Students work the machine through this panel, at the front of a narrow case. Sizes are from the case's front edge, y to the rear, and heights from the bench. The case's sides are 132.6 mm apart inside; their front edges rise upright to 79, then lean back by 10°, and the lid's underside is at 232.8.

Fifteen keys with Ø11.5 caps, five across and three down at 18.5 mm pitch, are centred 44.5 mm up the slope. A display with a 77 x 25 mm window is centred at 118 mm. Both hang on posts welded behind. The case floor, at 9.2, offers M3 screws at x = ±56, y = 16, between side flanges that leave 127.8 mm of it flat. A strip inside the lid holds the top by an M3 stud at x = 0, y = 45. Expect wet fingers and daily wiping; 40 a year.

One laser blank of 1.2 mm steel with three bends makes foot, upright, slope and top flange, so nothing has to be joined on the face that users see. Steel lets the posts be stud-welded behind, and powder coat then covers it against wet fingers.

The panel is 131.4 mm wide, which leaves 0.6 mm a side for bends and coating. The foot is narrowed to 124 mm to lie between the floor's flanges. It has two 4.2 mm holes for clinch nuts, and the 22 mm top flange has a 3 mm hole for the stud. Held at top and bottom, the thin sheet stays steady under a finger.

The key holes are Ø12.5, 0.5 mm clear of the caps all round. The display opening is 72 x 24 mm, slightly smaller than the module's window, so its frame stays hidden. Cut edges are broken by 0.2 mm on both faces, except at the clinch and stud holes, which must stay square to grip.

CAD program (CadQuery, mm):

```python
"""Front panel."""

from math import cos, radians, sin, tan
import cadquery as cq

CLINCH_HOLE = 4.2  # M3 clinch nut and standoff
SHEET_T, SHEET_PLAY = 1.2, 0.6  # the play covers two bends and the powder
SHEET_BREAK = 0.2  # covers and panels have their cut edges brushed to this
CASE_W, CASE_D, CASE_TOP, CASE_FOOT_H, CASE_KNEE, CASE_LEAN = 135, 310, 234, 8, 79, 10
PANEL_Y, TOP_FLANGE = 4, 22
TRAY_W = CASE_W - 2 * SHEET_T  # the cover's sides spring onto the flanges that they are screwed to
CHASSIS_W, CHASSIS_TOP = TRAY_W - 2 * SHEET_PLAY, CASE_TOP - SHEET_T - SHEET_PLAY
CHASSIS_FLOOR = CASE_FOOT_H + SHEET_T
PANEL_FOOT_W = 124
PANEL_FOOT_L = 20
CASE_FOOT_X = 56
CASE_FOOT_Y = 16
KEY_PITCH = 18.5
KEY_COLUMNS = 5
KEY_ROWS = 3
KEY_HOLE_D = 12.5
KEYS_UP = 44.5
DISPLAY_UP, WINDOW_W, WINDOW_H = 118, 72, 24
TIE_STUD_IN = 14
PANEL_TOP_Y = PANEL_Y + (CHASSIS_TOP - CASE_KNEE) * tan(radians(CASE_LEAN))
TIE_STUD_Y = PANEL_TOP_Y + TIE_STUD_IN

BEND = 2 * SHEET_T  # outside radius
LEANING = cq.Plane(
    origin=(0, PANEL_Y, CASE_KNEE),
    xDir=(1, 0, 0),
    normal=(0, -cos(radians(CASE_LEAN)), sin(radians(CASE_LEAN))),
)
PANEL_SPINE = [
    (PANEL_Y + PANEL_FOOT_L, CHASSIS_FLOOR),
    (PANEL_Y, CHASSIS_FLOOR),
    (PANEL_Y, CASE_KNEE),
    (PANEL_TOP_Y, CHASSIS_TOP),
    (PANEL_TOP_Y + TOP_FLANGE, CHASSIS_TOP),
]
PANEL_INSIDE = [
    (PANEL_Y + PANEL_FOOT_L, CHASSIS_FLOOR + SHEET_T),
    (PANEL_Y + SHEET_T, CHASSIS_FLOOR + SHEET_T),
    (PANEL_Y + SHEET_T, CASE_KNEE - SHEET_T * tan(radians(CASE_LEAN / 2))),
    (PANEL_TOP_Y + SHEET_T * tan(radians((90 - CASE_LEAN) / 2)), CHASSIS_TOP - SHEET_T),
    (PANEL_TOP_Y + TOP_FLANGE, CHASSIS_TOP - SHEET_T),
]


def is_cut_edge(edge):
    """True for edges along a cut, not for those across the sheet's thickness or along its bends."""
    if abs(edge.Length() - SHEET_T) < 0.01:
        return False
    center = edge.Center()
    full_width = abs(center.x) < 0.01 and edge.Length() > WINDOW_W
    at_end = any(abs(center.y - end[0]) < 0.01 for end in (PANEL_SPINE[0], PANEL_SPINE[-1]))
    return at_end or not full_width


panel = (
    cq.Workplane("YZ")
    .polyline(PANEL_SPINE + PANEL_INSIDE[::-1])
    .close()
    .extrude(CHASSIS_W / 2, both=True)
)
for corners, radius in ((PANEL_SPINE, BEND), (PANEL_INSIDE, SHEET_T)):
    for y, z in corners[1:-1]:
        panel = panel.edges(cq.selectors.NearestToPointSelector((0, y, z))).fillet(radius)

# the foot lies between the chassis' flanges
beside_foot = (
    cq.Workplane("XY")
    .pushPoints([(side * (PANEL_FOOT_W / 2 + CHASSIS_W) / 2, CASE_D / 2) for side in (-1, 1)])
    .rect(CHASSIS_W - PANEL_FOOT_W / 2, CASE_D)
    .extrude(CHASSIS_FLOOR + 2 * BEND)
)
panel = panel.cut(beside_foot)

key_holes = (
    cq.Workplane(LEANING)
    .center(0, KEYS_UP)
    .rarray(KEY_PITCH, KEY_PITCH, KEY_COLUMNS, KEY_ROWS)
    .circle(KEY_HOLE_D / 2)
    .extrude(-SHEET_T)
)
window = (
    cq.Workplane(LEANING)
    .center(0, DISPLAY_UP)
    .placeSketch(cq.Sketch().rect(WINDOW_W, WINDOW_H).vertices().fillet(1))
    .extrude(-SHEET_T)
)
panel = panel.cut(key_holes).cut(window)
panel = panel.edges().filter(is_cut_edge).chamfer(SHEET_BREAK)

# the holes for clinch nuts and the tie stud stay square
clinch_holes = (
    cq.Workplane("XY", origin=(0, 0, CHASSIS_FLOOR))
    .pushPoints([(-CASE_FOOT_X, CASE_FOOT_Y), (CASE_FOOT_X, CASE_FOOT_Y)])
    .circle(CLINCH_HOLE / 2)
    .extrude(BEND)
)
tie_stud_hole = (
    cq.Workplane("XY", origin=(0, TIE_STUD_Y, CHASSIS_TOP))
    .circle(3 / 2)
    .extrude(-SHEET_T)
)
panel = panel.cut(clinch_holes).cut(tie_stud_hole)

result = panel
```
